- Brings the motor's power into a gearbox: a belt pulley outside drives it, and a pinion inside takes the torque off.
- Positions from the front end, in mm:
  - ball bearing 6207 (bore 35): 0 to 17
  - pinion, bore 40 with a 12 mm keyway: 97 to 142
  - loose spacer ring, bore 35.1: 142 to 162
  - second 6207: 162 to 179
  - lip seal for 35 mm: 190 to 197
  - pulley, bore 30 with an 8 mm keyway: 200 to 250, belt's middle at 232
- Pinion, spacer, rear bearing, seal and pulley are fitted from the rear.
- Both outer rings slide in their housings.
- Load: 840 rpm and 84 N·m at the motor's peak. The belt then pulls sideways with about 2 kN (1.5 × 84 N·m / 64 mm).
- Gear oil inside, dry outside.
- 100 a year.

Since nearly everything is fitted from the rear, the diameters fall that way: 45 mm for the body, 40 for the pinion, 35 for bearing and seal, 30 for the pulley. Each part passes the seats behind its own and stops at a shoulder or its neighbour. The front bearing has its own 35 mm seat before the body.

I turn the shaft from quenched and tempered 42CrMo4, 250 mm long, and grind the seats. The bearing seats are 0.01 mm over size. The pinion's is 0.06 mm over, so that it can't rock on its key. Undercuts 2 mm wide and 0.3 mm deep let the wheel grind up to the shoulders.

Two seats can't end in sharp corners at the rear. One at 200 mm would cut the seal's lip, which climbs from 30 to 35 mm there, and one at 141 mm would scrape the pinion's bore. So the 35 mm seat ends in a smooth 30° lead-in, 1.5 mm deep and 2.6 mm long, and the pinion's seat in a 1 mm chamfer. The lead-in ends just behind the seal, and leaves the pulley a shoulder 1 mm high.

The weakest place is the undercut at the pulley, 29.4 mm across. The belt bends it with 2 kN × 32 mm = 64 N·m, or 26 N/mm². With 17 N/mm² of shear from 84 N·m, the combined stress is 39 N/mm², which is low for this steel.

The model, in FreeCAD:

```python
"""Input shaft. z runs rearward, and the front end lies at z = 1398."""

import FreeCAD as App
import Part
from FreeCAD import Vector

TOOL_Y, THROAT = 670, 400
PRESS = 0.06
BALL_FIT = 0.01
RELIEF_W, RELIEF_DEPTH = 2, 0.3  # undercuts at turned and ground shoulders
COLUMN_Y = (TOOL_Y + THROAT, 1560)
BEARING_WALL_Y = (1385, 1415)
MAIN_BELT = dict(pitch=8, width=30, teeth=140, wheels=(50, 28), inset=0.686, back=1.9, hub=14)
PULLEY_RIM = 1.5
BALL_BORE = 35
BALL_W = 17
BALL_BEARINGS_Y = (BEARING_WALL_Y[1] - BALL_W, COLUMN_Y[1])
GEAR_SEAT = 40
PULLEY_SEAT = 30
GEAR_LEAD, SEAL_LEAD = (1, 1), (1.5, 2.6)  # depth and length of the lead-ins for the pinion's bore and the seal's lip; the seal's is smooth
GEAR_HUB_Y = (1495, 1540)
MAIN_PULLEY_Y = 1598
KEYS = {20: (6, 6, 3.5), 22: (6, 6, 3.5), 30: (8, 7, 4), 35: (10, 8, 5), 40: (12, 8, 5), 55: (16, 10, 6), 60: (18, 11, 7)}  # DIN 6885: width, height, depth in the shaft
KEY_L = {20: 28, 22: 28, 30: 36, 35: 32, 40: 36, 55: 45, 60: 56}


def turned(*profile):
    """Revolves a profile of (diameter, z) about z."""
    points = [Vector(d / 2, 0, z) for d, z in profile]
    face = Part.Face(Part.makePolygon(points + points[:1]))
    return face.revolve(Vector(0, 0, 0), Vector(0, 0, 1), 360)


def stepped(start, *steps, bore=0, lead=0.5, relief=False):
    """A turned piece from start through steps of (diameter, end), with a lead-in at both ends; relief undercuts its shoulders.
    A step may also give the depth and length of a lead-in at its own end."""
    profile, z = [], start
    for d, end, *slope in steps:
        rise = d - profile[-1][0] if profile and relief else 0
        if rise > 1:
            profile[-1:] = undercut(d - rise, z, -1)[::-1]
        profile += [*(undercut(d, z, 1) if rise < -1 else [(d, z)]), (d, end)]
        if slope:
            deep, long = slope
            profile[-1:] = [(d, end - long), (d - 2 * deep, end)]
        z = end
    if lead:
        first, last = steps[0][0], steps[-1][0]
        profile = [(first - 2 * lead, start), (first, start + lead), *profile[1:-1], (last, z - lead), (last - 2 * lead, z)]
    return turned((bore, start), *profile, (bore, z))


def undercut(d, shoulder, side):
    return [(d - 2 * RELIEF_DEPTH, shoulder), (d - 2 * RELIEF_DEPTH, shoulder + side * RELIEF_W), (d, shoulder + side * RELIEF_W)]


def keyseat(d, middle):
    width, _, depth = KEYS[d]
    x, r = d / 2 - depth, width / 2
    low, high = middle - KEY_L[d] / 2, middle + KEY_L[d] / 2
    a, b = Vector(x, r, low + r), Vector(x, r, high - r)
    c, e = Vector(x, -r, high - r), Vector(x, -r, low + r)
    wire = Part.Wire([
        Part.LineSegment(a, b).toShape(),
        Part.Arc(b, Vector(x, 0, high), c).toShape(),
        Part.LineSegment(c, e).toShape(),
        Part.Arc(e, Vector(x, 0, low), a).toShape(),
    ])
    return Part.Face(wire).extrude(Vector(depth + PRESS, 0, 0))


INPUT_END = MAIN_PULLEY_Y + MAIN_BELT["hub"] + MAIN_BELT["width"] + 4 * PULLEY_RIM
PULLEY_KEY_Y = (MAIN_PULLEY_Y + INPUT_END) / 2
SHAFT_BODY, BALL_SEAT = 45, BALL_BORE + BALL_FIT

shaft = stepped(BALL_BEARINGS_Y[0], (BALL_SEAT, BEARING_WALL_Y[1]), (SHAFT_BODY, GEAR_HUB_Y[0]), (GEAR_SEAT + PRESS, GEAR_HUB_Y[1] - 1, *GEAR_LEAD), (BALL_SEAT, MAIN_PULLEY_Y, *SEAL_LEAD), (PULLEY_SEAT, INPUT_END),
                lead=1, relief=True)
shaft = shaft.cut(keyseat(GEAR_SEAT, sum(GEAR_HUB_Y) / 2))
shaft = shaft.cut(keyseat(PULLEY_SEAT, PULLEY_KEY_Y))

result = shaft
Part.show(result)
```
